We need a lid for the air channel over a power card's brake resistors, which run at about 190 °C with live metal 5.8 mm beneath it. It lies on a flat flange that ends at x = 89 mm and has M3 threads at x = 79, y = 6.5, 128 and 233. Two posts, tapped M3 and level with the flange, stand at x = 165, y = 6.5 and 233. The lid must close the channel to x = 220 and from y = 1 to 237.5, and leave the flange's other screws, which reach x = 55.2, free to turn. Somebody may lean on a free corner with 100 N. It comes off for service; 2,000 a year.

The lean on the free corner decides the alloy. The sheet reaches 55 mm past the posts, so 100 N makes 5,500 N·mm. Spread at 45 degrees and less the countersink, about 49 mm of 2 mm sheet carries it at 170 MPa. 6061-T6 yields at about 240 MPa. Softer 5052-H32 is only sure of about 160. Nothing needs bending, so the hard temper costs nothing in making.

It is a laser-cut rectangle, 151 x 238.5 mm, deburred and anodised black. It starts at x = 69, which gives 20 mm of lap on the flat flange and keeps clear of the other screws. It stands 1 mm past each end of the channel. The free corners are rounded to 1 mm for the hands that lift it.

Five 3.6 mm holes are countersunk for M3 flat heads. The cone goes 1.35 mm deep and leaves a 0.65 mm land.

Anodised all over, the lid would have no sure earth: the film insulates, and the screws are its only bond to the earthed flange and posts. A broken resistor could then make it live. So the five countersinks are cut after anodising, and the screw heads seat on bare metal. Once the lid is screwed down, check that it has no more than 0.1 ohm to the card's earth, measured from the bare rim of a countersink and not from a screw head.

The part in OpenSCAD (millimetres):

```openscad
// Cover.

$fn = 96;

BOARD_X = 220;
SCREW = 3;
HEAD_H = 1.65;  // DIN 965
SINK = SCREW + 2 * HEAD_H;  // countersink that takes the head flush; cut after anodising, its bare metal earths the lid
BRACKET_Y = 1;
BRACKET_L = 236.5;
RES_X = [130, 200];
BAR_X = (RES_X[0] + RES_X[1]) / 2;
COVER_X = 69;
COVER_T = 2;
COVER_LAP = 1;  // it stands out past both ends of the channel
COVER_W = BOARD_X - COVER_X;
COVER_L = BRACKET_L + 2 * COVER_LAP;
COVER_HOLE = 3.6;
COVER_CORNER = 1;  // blunts the free corners
COVER_ROWS = [6.5, 233];
COVER_POSTS = [for (y = COVER_ROWS) [BAR_X, y]];
LAP_X = 79;
LAP_MIDDLE = 128;
LAP_SCREWS = [for (y = concat(COVER_ROWS, [LAP_MIDDLE])) [LAP_X, y]];

eps = 0.01;

// Through hole with a 90 degree countersink, down from z = 0
module countersunk_hole(d, sink, depth) {
    sink_h = (sink - d) / 2;
    translate([0, 0, -depth - eps])
        cylinder(d = d, h = depth + 2 * eps);
    translate([0, 0, -sink_h])
        cylinder(r1 = d / 2, r2 = sink / 2 + eps, h = sink_h + eps);
}

difference() {
    translate([COVER_X, BRACKET_Y - COVER_LAP, 0])
        linear_extrude(COVER_T)
            offset(r = COVER_CORNER)
                offset(delta = -COVER_CORNER)
                    square([COVER_W, COVER_L]);
    for (p = concat(LAP_SCREWS, COVER_POSTS))
        translate([p[0], p[1], COVER_T])
            countersunk_hole(COVER_HOLE, SINK, COVER_T);
}
```
